Behind the battery of an electric boat, a contactor, a fuse block and two speed controllers need a common base, to be wired on the bench and lowered in as one.

Datum: a bulkhead's aft face and the boat's centre line.
- Two level stringers, 100 mm either side, have M4 threads in their tops at 14 and 104 mm aft.
- Lug holes for M4: contactor at 12 and 68 mm, fuse block at 84 and 144 mm, both on the centre line; controllers at 32 and 128 mm, 64 mm either side.
- The units weigh 0.9 kg together. Their screws can be reached only from above.
- Two motors lie 15 mm below the stringers' tops.
- Foam blocks stand 132 mm either side.
- Damp salt air; the boat may capsize.

60 a year.

Everything here is flat and already placed by its neighbours, so a flat plate does the job: 3 mm 5052 aluminium, laser-cut and anodised.

Nobody can hold a nut underneath, so the eight unit fixings are 5.4 mm holes for clinched M4 nuts, pressed in after anodising. The nuts reach 2 mm below the plate, well clear of the motors. Four 4.5 mm holes take the screws into the stringers.

The plate is 152 x 222 mm. It starts 4 mm off the bulkhead, so that it can be lowered in without scraping, and ends 12 mm past the last nut. Across, it goes 11 mm beyond the stringer screws and stays 21 mm off the foam.

Load hardly matters: 9 N in the middle of a 200 mm span gives 450 N mm on a 228 mm³ section, 2 MPa, either way up.

CAD program (build123d, mm):

```python
"""Drive tray. x runs aft from the boat's bow, so the bulkhead's aft face is at x = 1200; y = 0 is the centre line, and z = 0 the stringers' tops."""

from build123d import *

M4_HOLE = 4.5
BULKHEADS, BULKHEAD_T = (520, 822, 1196), 4
STRINGER_Y = 100
TRAY_T = 3
CLINCH_HOLE = {4: 5.4, 5: 6.4}
DRIVE_TRAY_SCREWS = (1214, 1304)
DRIVE_TRAY_END = 1356
CRADLE_FLANGE = 111
DRIVE_UNITS = {"Contactor": (1240, 0, 44, 64, 58), "Fuse block": (1314, 0, 48, 76, 26)}
CONTROLLER = (1280, 64, 84, 44, 30)
UNIT_LUG = 6


def spots(points, z=0.0, on=Location()):
    return [on * Pos(x, y, z) for x, y in points]


def lugs(x, y, length, *_):
    return [(x + way * (length / 2 + UNIT_LUG), y) for way in (-1, 1)]


def on_stringers(stations):
    return [(x, side * STRINGER_Y) for x in stations for side in SIDES]


SIDES = (-1, 1)  # port, starboard
CONTROLLERS = [(CONTROLLER[0], side * CONTROLLER[1], *CONTROLLER[2:]) for side in SIDES]
DRIVE_TRAY_NUTS = [p for unit in (*DRIVE_UNITS.values(), *CONTROLLERS) for p in lugs(*unit)]


def holes(places, diameter, depth, above=0.0):
    """Flat-bottomed holes into the piece being built, down each place's z axis."""
    add([Solid.make_cylinder(diameter / 2, depth + above, Plane.XY.offset(-depth)).moved(place) for place in places], mode=Mode.SUBTRACT)


def outline(points, radius=0.0, plane=Plane.XY):
    """A closed sketch through these corners."""
    with BuildSketch(plane) as sketch:
        with BuildLine():
            Polyline(*points, close=True)
        make_face()
        if radius:
            fillet(sketch.vertices(), radius)
    return sketch.sketch


def plate(points, thickness, radius=0.0):
    extrude(outline(points, radius), thickness, dir=(0, 0, 1))


def mirrored(half):
    """A whole outline from its half on the +y side."""
    return [*half, *((x, -y) for x, y in half[::-1] if y)]


with BuildPart() as tray:
    plate(mirrored([(BULKHEADS[2] + BULKHEAD_T + 4, CRADLE_FLANGE), (DRIVE_TRAY_END, CRADLE_FLANGE)]), TRAY_T, 6)
    holes(spots(on_stringers(DRIVE_TRAY_SCREWS), TRAY_T), M4_HOLE, TRAY_T)
    holes(spots(DRIVE_TRAY_NUTS, TRAY_T), CLINCH_HOLE[4], TRAY_T)

result = tray.part
```
